- Closes the seam between two links of a robot arm that turn against each other, and hides the screws in it.
- Datum: joint axis; z = 0 at the mouth of the turning housing.
- The seam is 10 mm wide, from z = -10 to 0.
- Its floor is a neck wrapped in slippery strip, Ø106 and 9.7 mm wide. The band stays on this side.
- The housing's mouth is a flat painted ring, Ø106.5 to Ø119, that turns up to 180°/s and ±360°.
- Both links are about Ø120 outside. Nothing should stand proud.
- Splashes, coffee, wiping; IP54.
- A technician must be able to pull it aside by hand to reach the screws.
- 1000 a year.

The band must stretch, grip one link and seal against the other, so it is one endless ring of NBR, compression moulded.

Its bore is 104.4 mm. On the Ø106 strip it is stretched by 1.5%, enough to stay put and still be pulled aside. The outside is moulded to Ø118 and grows to about Ø119.5 on the strip, still a little below the paint.

The body stops 1.2 mm short of the turning mouth. Only a lip, 0.9 mm thick and leaning outward, crosses the gap. Moulded 0.6 mm too long, it is bent back by the mouth and keeps touching as the gap varies. It is greased, and at 59 mm radius it slides at only 3.14 × 0.059 = 0.19 m/s.

A solid ring would be 6.8 mm thick. A groove 6.6 mm deep from behind leaves 2.2 mm walls, which cure evenly and stretch easily.

CAD program (build123d, mm):

```python
"""Shoulder band."""

import math
from collections import namedtuple
from build123d import *

class Sizes:
    """A named list of sizes."""

    def __init__(self, **sizes):
        vars(self).update(sizes)


BAND = 10
STRIP_T = 0.5
BAND_GRIP = 1.6
BAND_GAP = 1.2
BAND_WALL, LIP_IN, LIP_W, LIP_RUN, LIP_BEND = 2.2, 2.8, 1.25, 1.75, 0.6  # a band's lip is drawn free; the housing's mouth bends it back by LIP_BEND
ROLLER_Z = 6
FLANGES_T = 8
SEAL_W = 4
SEAL_RIB = 1
CASE_FLOOR = 6
WASHER_H = 1
TUBE_WALL, TUBE_SEAL_W, TUBE_BALL_W = 1.5, 3, 4
BRAKE_PLATE = 2
DISC_ROOM = 0.5  # the shaft's shoulder and flats end this far short of the friction plate's face, so that the brake's disc floats
ENCODER_T, ENCODER_SEAT, PULLER_GAP, READ_GAP, READER = 2.5, 3, 1.5, 0.5, (5, 3.4, 2.5)
BOARD_T = 1.6
TONGUE = 8
POST_ANGLES = (60, -60, 120, -120)  # the first two carry the rear plate
ROTOR_COLLAR = 1
Socket = namedtuple("Socket", "kind mouth y pins tails")


class Cartridge(Sizes):
    """One size of drive, with its stations along the axis."""

    def __init__(self, **sizes):
        super().__init__(**sizes)
        self.rated = min(round(self.motor_torque * self.ratio * self.efficiency), self.gear_torque)
        self.roller_end = ROLLER_Z + self.roller_w
        self.cup_z = self.roller_end + 3
        self.ring_z = self.cup_z + self.cup_l
        self.ring_end = self.ring_z + self.ring_w
        self.split = self.ring_end - 1.5
        self.case_z = self.split + self.support_t
        self.ledge_z = self.split + FLANGES_T
        self.shaft_z = self.ring_end - 2
        self.washer_z = self.ring_end + SEAL_W + SEAL_RIB
        self.front_z = self.washer_z + WASHER_H
        self.rotor_z = self.front_z + self.ball_w + 0.5
        self.stack_z = self.rotor_z + 1
        self.stack_end = self.stack_z + self.stack
        self.collar_z = self.rotor_z if self.front_collar else self.stack_end + self.overhang
        self.collar_end = self.collar_z + ROTOR_COLLAR
        self.hub_z = max(self.stack_end, self.collar_end) + 0.5
        self.rear_z = self.hub_z + 1
        self.brake_z = self.rear_z + self.ball_w
        self.flats_z = self.brake_z + BRAKE_PLATE - DISC_ROOM
        self.floor_z = self.stack_end + self.coil + 1
        self.back = self.floor_z + CASE_FLOOR
        self.brake_end = self.brake_z + self.brake_l
        self.encoder_z = self.brake_end - ENCODER_SEAT
        self.tube_ball_z = self.encoder_z - TUBE_BALL_W
        self.tube_seal_z = self.tube_ball_z - TUBE_SEAL_W - 0.5
        self.track_z = self.brake_end + PULLER_GAP
        self.tube_end = self.track_z + ENCODER_T
        self.board_z = self.tube_end + READ_GAP + READER[2]
        self.post_l = round(self.board_z - self.back)
        self.board_top = self.board_z + BOARD_T
        self.plate_z = self.board_top + self.plate_rise
        self.tie_x = self.post_pcd / 2 * math.cos(math.radians(POST_ANGLES[0])) + TONGUE
        self.tie_z = self.plate_z - self.bundle / 2
        self.coil_r = (self.stator / 2 - self.rim + self.air / 2 + 1.3) / 2
        self.cam_pcd = (self.journal + self.shaft_bore) / 2
        self.tube_bore = self.tube - 2 * TUBE_WALL
        self.board_hole = round(self.tube_bore + 1)
        self.ball = self.journal, self.ball_od, self.ball_w
        self.tube_ball = self.tube, self.tube_ball_od, TUBE_BALL_W


LARGE = Cartridge(
    name="Large", axes=(1, 2, 3), motor_torque=1.3, ratio=160, efficiency=0.75, gear_torque=140, peak=204, rotor_seals="rubber FKM",
    neck=105, flange=97, pocket=74, radial_m=4, radial_l=10, radial_n=20, link_dowel=5, link_pcd=89, tube=20, tube_seal=25, tube_ball_od=27,
    roller_d=50, roller_od=80, roller_w=13, roller_pitch=64.3, roller=4.9, lip=60, retainer=95, retainer_pcd=89, retainer_n=12,
    pitch_d=63.5, cup_l=22, cup_room=68, boss=40, boss_t=5.3, cup_pcd=30, cup_m=5, cup_screw=30, cup_n=10, dowel=4, dowel_pcd=41,
    ring=85, ring_w=10, ring_pcd=75, ring_m=4, ring_screw=16, ring_n=16, ring_head=7.5, cam_screw=16, cam_n=6,
    od=103, mount_pcd=96, mount_step=15, under_lugs=(45, 135, 225, 315), case_dowels=(82.5, 262.5), case=89, support_t=4,
    stator=85, stack=20, coil=5.5, coil_groove=(63, 83), air=63, rim=2.2, rotor_bore=51, overhang=0, front_collar=True, lead_hole=6,
    journal=35, ball_od=44, ball_w=5, washer_bore=40, washer_t=0.4, shaft_bore=22, brake_seat=33, flats=31, encoder_seat=30,
    brake=60, brake_l=13, brake_pcd=54, brake_m=3, brake_screw=18, encoder=46, out_encoder=29,
    post_pcd=79, plate_rise=7, board=87, lane=20, brake_y=39.25, phase_wire="AWG16", phase_amps=12, brake_amps=0.42,
    sockets={"power": Socket("Nano-Fit 2x5", -1, 17.3, ("+48V_WRIST", *["+48V"] * 3, *["GND"] * 5, "+48V_LOGIC"), (23, 59)),
             "control": Socket("Micro-Fit 2x2", -1, 30.3, ("+24V_SAFE", "CAN_H", "GND", "CAN_L"), (25, 64))},
    bus_wire="AWG20", bus_amps=12.5, returns=4, bundle=5.3, motor_lead=37, brake_lead=33)
SHOULDER = Sizes(name="Shoulder", joint=LARGE, d=120, long=120, short=74.5, outer=30, inner=10, wall=4,
                 parting=120, cover_end=60, bosses=((-39.5, 36.5), (40, 38)), well_lip=(130, 155), leg_mark=180)
PITCH = {2.5: 0.45, 3: 0.5, 4: 0.7, 5: 0.8, 6: 1, 8: 1, 16: 1.5, 20: 1.5}  # M8, M16 and M20 are the sockets' fine threads


def corners(profile):
    """(radius, z) along a turned profile of (diameter, z) or (diameter, z, chamfer)."""
    spots, out = [Vector(p[0] / 2, p[1]) for p in profile], []
    for k, (p, spot) in enumerate(zip(profile, spots)):
        out += [spot + (spots[n % len(spots)] - spot).normalized() * p[2] for n in (k - 1, k + 1)] if len(p) > 2 else [spot]
    return [(v.X, v.Y) for v in out]


def half_section(profile):
    with BuildSketch(Plane.XZ) as section:
        with BuildLine():
            Polyline(corners(profile), close=True)
        make_face()
    return section.sketch


def turned(profile, holes=()):
    """A revolved piece with its holes."""
    with BuildPart() as piece:
        revolve(half_section(profile), Axis.Z)
        if holes:
            add(drilled(holes), mode=Mode.SUBTRACT)
    return piece.part


def drilled(holes):
    """What the holes take away. Blind threads are drilled three pitches deeper, reamed holes one millimetre."""
    cuts = []
    for h in holes:
        mouth = {"sink": [(1.2 * h.head, 0.1 * h.head), (h.d, (h.d - h.head) / 2)], "counterbore": [(h.head, 0), (h.head, -h.sunk), (h.d, -h.sunk)],
                 "mark": [(h.d, 1)]}.get(h.kind, [(h.d, 0)])
        floor = [(0, -h.depth - 0.3 * h.d * (h.kind == "mark"))]
        if h.kind in ("tap", "ream"):
            core, deep = (h.d - PITCH[h.d], h.depth + 3 * PITCH[h.d]) if h.kind == "tap" else (round(h.d - 0.2, 1), h.depth + 1)
            floor = [(core, -h.depth), (core, -deep), (0, -deep - 0.18 * core)]
        cut = turned([(0, mouth[0][1]), *mouth, (h.d, -h.depth), *floor])
        cuts += [place * cut for place in h.places]
    return cuts


h = SHOULDER

bore, d = h.joint.neck + 2 * STRIP_T - BAND_GRIP, h.d - 2
root, inner, outer, web = d - 2 * LIP_IN, bore + 2 * BAND_WALL, d - 2 * BAND_WALL, -BAND_GAP - BAND_WALL
tip, thick = root + 2 * LIP_RUN, outer > inner
core = [(inner, -BAND), (inner, web, 0.5), (outer, web, 0.5), (outer, -BAND)]
lip = [(root + 2 * LIP_W, -BAND_GAP, 0.4), (tip + 2 * LIP_W, LIP_BEND, 0.7), (tip, LIP_BEND), (root, -BAND_GAP)]

result = turned([(bore, -BAND, 0.3), *core * thick, (d, -BAND, 0.3), (d, -BAND_GAP), *lip, *[(bore, -BAND_GAP, 0.3)] * thick])
```
